An inverter in a closed aluminium housing talks by 868 MHz radio, so its aerial, a wire helix 4.6 mm across and 28 mm long, has to stand outside the wall, and this part carries and protects it there. The wall is 11.4 mm thick with an M10 x 1 thread right through, and its outer face has a recess 12.6 mm across and 0.8 mm deep holding an O-ring of 10 x 1 mm; a 1.13 mm coaxial lead comes through from inside. It lives outdoors at -40 to 65 °C and must be tight to IP67, it may stand out 70 mm, and 300,000 are needed each year.

The sheath must let radio waves through and keep water out, so it is a closed plastic finger. Flame-retardant polycarbonate is tough in the cold and moulds in one piece with its thread.

An 11 mm spigot with M10 x 1 fills the wall's thread without standing out inside. The 14 mm collar covers the 12.6 mm recess and squeezes the O-ring from 1 mm to 0.8 mm, or 20%.

Outside, the finger is 33 mm long and tapers from 11.5 to 10 mm, with walls of about 3 mm and a rounded tip. That holds the whole 28 mm helix beyond the metal.

The bore is open only to the inside and ends 2.5 mm before the tip. It narrows from 5.2 to 4.4 mm, which gives the core pin its draft. The 4.6 mm helix slides in freely and is gripped over its last 9 mm or so.

The model, in OpenSCAD:

```openscad
// Aerial sheath.

$fn = 96;

AERIAL_L = 33;
AERIAL_D = 11.5;
AERIAL_TIP = 10;
AERIAL_THREAD = 10;
AERIAL_SPIGOT = 11;
AERIAL_BORE = 5.2;
AERIAL_COLLAR = [14, 1.5];
HELIX_R = 2;
HELIX_WIRE = 0.6;
TIP_FILLET = 2.5;
eps = 0.01;

// Tapered sheath with a rounded tip
module sheath() {
    taper = (AERIAL_D - AERIAL_TIP) / 2 / AERIAL_L;
    a = atan(taper);
    zc = AERIAL_L - TIP_FILLET;
    rc = AERIAL_D / 2 - taper * zc - TIP_FILLET / cos(a);
    steps = 24;

    rotate_extrude()
        polygon(concat(
            [[0, 0], [AERIAL_D / 2, 0]],
            [for (i = [0 : steps])
                let (t = a + (90 - a) * i / steps)
                [rc + TIP_FILLET * cos(t), zc + TIP_FILLET * sin(t)]],
            [[0, AERIAL_L]]
        ));
}

// Tapered blind bore, open at the foot of the spigot
module bore() {
    top = AERIAL_L - 2.5;

    rotate_extrude()
        polygon([
            [0, -AERIAL_SPIGOT - eps],
            [AERIAL_BORE / 2, -AERIAL_SPIGOT - eps],
            [AERIAL_BORE / 2, -AERIAL_SPIGOT],
            [HELIX_R + HELIX_WIRE / 2 - 0.1, top],
            [0, top]
        ]);
}

difference() {
    union() {
        sheath();
        cylinder(d = AERIAL_COLLAR[0], h = AERIAL_COLLAR[1]);
        translate([0, 0, -AERIAL_SPIGOT])
            cylinder(d = AERIAL_THREAD, h = AERIAL_SPIGOT + AERIAL_COLLAR[1] / 2);
    }
    bore();
}
```
